A small mitre gear sits on a drive rod, and its mesh has to be set when the wrist is assembled. This piece lies between the rod's shoulder and the bearing that locates the rod.

- Rod journal 4.99 mm. The shoulder is 6.8 mm across, with its edge broken so that the flat face ends at 6.0 mm.
- Bearing 5 × 16 × 5. Its inner ring is 8.5 mm across at the face, and nothing may touch beyond that.
- Nominal gap between shoulder and bearing: 2 mm, to be adjusted on each robot.
- An M5 nut clamps the stack. Gear thrust is about 30 N.
- It goes in from the front and lies in a 13 mm bore.
- 1,500 robots a year, one each.

The thickness does the work: it moves the rod, and with it the gear, in or out of mesh. The nominal piece is 2 mm thick, and the fitter picks one that gives the right backlash.

The outside is 8 mm, so it bears on the inner ring alone. The bore is 5.1 mm, a close slide on the journal that keeps it centred. Edges are broken by just 0.1 mm, since the contact with the rod's shoulder is a narrow ring from 5.3 to 6.0 mm. That is 6 mm², where 1 kN already makes 160 MPa, so the nut is tightened lightly. C45 bar, turned and parted off, bears this without hardening.

The part in CadQuery (millimetres):

```python
"""Rod washer, drawn in its place along the rod's axis, z: the bearing's face is at z = 77, the rod's shoulder at z = 79, and the front lies toward z = 0."""

import cadquery as cq

B625 = (5, 16, 5)
NOSE_BEARING_Y = 72
NOSE_SHOULDER = NOSE_BEARING_Y + B625[2]

result = (
    cq.Workplane("XY", origin=(0, 0, NOSE_SHOULDER))
    .circle(8 / 2)
    .circle(5.1 / 2)
    .extrude(2)
    .edges("%CIRCLE")
    .chamfer(0.1)
)
```
